Both ends of a small underwater thruster's duct need a cover that keeps fingers and any 8 mm rod from the propeller, yet lets the water through, as the jet runs either way with 18 N of thrust, or 33 N for seconds. The duct's end face is 94 mm across, with a centring recess of 87 mm diameter, 2 mm deep, around an 84 mm mouth; two 2.3 mm pilot holes for tapping screws lie 46.5 mm to each side of the axis, in 8 mm bosses that stand out from the duct's wall and end flush with its face. A hub 41 mm across stands through the middle and may be turning. Twenty-four a year, for fresh water.

Open area matters as much as safety here, so the bars are thin across the flow and deep along it. Three rings, 1.2 mm thick and 6 mm deep with rounded edges, leave gaps of at most 4.7 mm, the innermost of them around the hub, which the guard never touches. Eight spokes, 2 mm thick, tie the rings to the rim. About 78 % of the annulus stays open.

The rim continues the duct's flare, from 42 to 44.5 mm radius. A 1.5 mm lip enters the recess with 0.15 mm of play all round and centres the guard, so the two screws only hold it on. They pass through 8 mm bosses on the rim.

Such thin crossed bars would need a costly mould. Sintered nylon makes them without supports, and it is tough enough for knocks.

CAD program (CadQuery, mm):

```python
"""Guard. Rings and spokes stand edge on to the flow; z = 0 bears on the nozzle."""

import cadquery as cq

M3_CLEAR = 3.4
LEAD_IN = 0.4
NOZZLE_END_R = 47
MOUTH_R = 42
MOUTH_SEAT_R = 43.5
HUB_D = 41
PRINT_PLAY = 0.3
GUARD_SCREW_R = 46.5
GUARD_BOSS_D = 8
GUARD_T, GUARD_LIP, GUARD_FLARE_R = 5.5, 1.5, 44.5  # the guard's rim carries on the nozzle's flare
GUARD_RINGS, GUARD_GAP, GUARD_BAR, GUARD_SPOKES, GUARD_SPOKE = 3, 4.7, (6, 1.2), 8, (6.6, 2)  # deep, thin and round-edged: 78 % open
GUARD_HOLES = [(0, GUARD_SCREW_R), (0, -GUARD_SCREW_R)]

rings = [HUB_D / 2 + GUARD_GAP + GUARD_BAR[1] / 2 + k * (GUARD_GAP + GUARD_BAR[1]) for k in range(GUARD_RINGS)]
lip, middle = MOUTH_SEAT_R - PRINT_PLAY / 2, (GUARD_T - GUARD_LIP) / 2
rim = (
    cq.Sketch()
    .polygon([
        (MOUTH_R, -GUARD_LIP),
        (lip - LEAD_IN, -GUARD_LIP),
        (lip, LEAD_IN - GUARD_LIP),
        (lip, 0),
        (NOZZLE_END_R, 0),
        (NOZZLE_END_R, GUARD_T),
        (GUARD_FLARE_R, GUARD_T),
        (MOUTH_R, -GUARD_LIP),
    ])
    .vertices(">Y")
    .fillet(1)
    .reset()
)

spoke = (
    cq.Workplane("YZ", origin=(rings[0], 0, 0))
    .center(0, middle)
    .slot2D(*GUARD_SPOKE, 90)
    .extrude(GUARD_FLARE_R - rings[0])
    .cut(  # clear of the nozzle's seat
        cq.Workplane("XY")
        .box(GUARD_T, GUARD_T, GUARD_LIP, centered=(False, True, False))
        .translate((MOUTH_R + LEAD_IN, 0, -GUARD_LIP))
    )
)

guard = cq.Workplane("XZ").placeSketch(rim).revolve(360, (0, 0, 0), (0, 1, 0))
guard = guard.union(
    cq.Workplane("XZ")
    .pushPoints([(r, middle) for r in rings])
    .slot2D(*GUARD_BAR, 90)
    .revolve(360, (0, 0, 0), (0, 1, 0))
)
for k in range(GUARD_SPOKES):
    guard = guard.union(spoke.rotate((0, 0, 0), (0, 0, 1), (k + 0.5) * 360 / GUARD_SPOKES))

bosses = cq.Workplane("XY").pushPoints(GUARD_HOLES).circle(GUARD_BOSS_D / 2).extrude(GUARD_T)
holes = cq.Workplane("XY").pushPoints(GUARD_HOLES).circle(M3_CLEAR / 2).extrude(GUARD_T)

result = guard.union(bosses).cut(holes)
```
